This small collar has two jobs in a school building kit. Eight of them space the frame's beams along their cross axles, in gaps 8.2 mm wide or at the axle's end, where 8 mm is left. Two more keep the driven wheels on their axle ends. With ten in a car we need 200,000 a year. The axle is 4.8 mm over cross ribs 1.8 mm thick. The neighbouring beams are 7.4 mm high, and the collar should not stand out above them. Children push it on and pull it off with their fingers, so aim well below 30 N. It must not creep along the axle while the car drives and turns. Dry rooms only.

Grip is the whole problem: tight enough to stay, loose enough for fingers. The cross hole is 0.1 mm larger than the axle, and two ribs 4 mm long inside it close that to 0.08 mm of squeeze. A stiff ring would make such a squeeze hard to push. I therefore thin the waist to 6.6 mm and cut a slit of 4 by 1.2 mm through both its walls, so that it springs. I estimate 11 N to push, still to be tested.

The length of 7.9 mm fits both the gap and the axle's end. The flanges are 7.4 mm across, level with the beams, and one has four scallops.

ABS is stiff enough and moulds cleanly. The bush parts along its axis, and two side cores meet in the cross hole, whose flared mouths also guide the axle.

The model, in CadQuery:

```python
"""Bush."""

import math

import cadquery as cq

STUD = 8
AXLE_D = 4.8
AXLE_RIB = 1.8
SLIP = 0.1  # a cross hole is this much larger than its axle
GRIP = (0.04, 1.5)  # two ribs in it: closer than the axle is wide by, and long; from moulds true to 0.01 they take 10 to 18 N to push
GRIP_RAMP = 0.6  # at each end of a rib
FLARE = (0.2, 1.1)  # mouth of a cross hole: wider on each side by, long
BUSH_D = 7.4
BUSH_WAIST = 6.6
BUSH_L = 7.9
BUSH_FLANGE = 1.2
BUSH_SLIT = (4, 1.2)
BUSH_GRIP = (0.08, 4)  # its slit waist gives more than a beam's eye: 11 N to push
BUSH_NOTCH = (5.4, 1.4)  # four scallops in the outer flange: diameter, depth


def cross(more=0.0, z=0.0):
    """Section of the 4.8 mm cross axle."""
    r, h, corner = (AXLE_D + more) / 2, (AXLE_RIB + more) / 2, 0.3
    tip = math.sqrt(r**2 - h**2)
    bend, mid = h + corner, h + corner * (1 - math.sqrt(0.5))
    section = cq.Workplane("XY", origin=(0, 0, z)).moveTo(tip, -h)
    for c, s in ((1, 0), (0, 1), (-1, 0), (0, -1)):  # one arm and the corner after it

        def at(x, y):
            return (c * x - s * y, s * x + c * y)

        section = (
            section.threePointArc(at(r, 0), at(tip, h))
            .lineTo(*at(bend, h))
            .threePointArc(at(mid, mid), at(h, bend))
            .lineTo(*at(h, tip))
        )
    return section.close()


def cross_hole(length, grip=GRIP):
    """The room of a cross hole along z, flared at its mouths. The axle slides in it; in a through hole two ribs grip its tips and spring the eye oval."""
    land = length / 2 - min(FLARE[1], length / 7)
    crest, foot, reach = (AXLE_D - grip[0]) / 2, (AXLE_D + SLIP) / 2 + 0.05, grip[1] / 2
    room = cross(SLIP, -land).extrude(2 * land)
    for side in (1, -1):
        sections = [
            cross(SLIP, side * land).val(),
            cross(SLIP + 2 * FLARE[0], side * length / 2).val(),
        ]
        room = room.union(cq.Workplane(obj=cq.Solid.makeLoft(sections)))
    rib = (
        cq.Workplane("XZ")
        .polyline([(crest, reach), (crest, -reach), (foot, -reach - GRIP_RAMP), (foot, reach + GRIP_RAMP)])
        .close()
        .revolve(90, (0, 0), (0, 1))
    )
    for turn in (-45, 135):
        room = room.cut(rib.rotate((0, 0, 0), (0, 0, 1), turn))
    return room


end, flange = BUSH_L / 2, BUSH_L / 2 - BUSH_FLANGE
half = [(end, 0), (end, BUSH_D / 2 - 0.2), (end - 0.2, BUSH_D / 2), (flange + 0.2, BUSH_D / 2), (flange, BUSH_WAIST / 2)]
bush = (
    cq.Workplane("XY")
    .polyline(half + [(-x, r) for x, r in reversed(half)])
    .close()
    .revolve(360, (0, 0), (1, 0))
)
hole = cross_hole(BUSH_L, grip=BUSH_GRIP).val().moved(cq.Location(cq.Plane.named("YZ")))
bush = bush.cut(cq.Workplane(obj=hole))

slit = cq.Workplane("XY").slot2D(*BUSH_SLIT).extrude(BUSH_D, both=True)  # lets the waist spring
bush = bush.cut(slit)

notches = (
    cq.Workplane("YZ", origin=(end, 0, 0))
    .rarray(STUD, STUD, 2, 2)
    .circle(BUSH_NOTCH[0] / 2)
    .extrude(-BUSH_NOTCH[1])
)
result = bush.cut(notches)
```
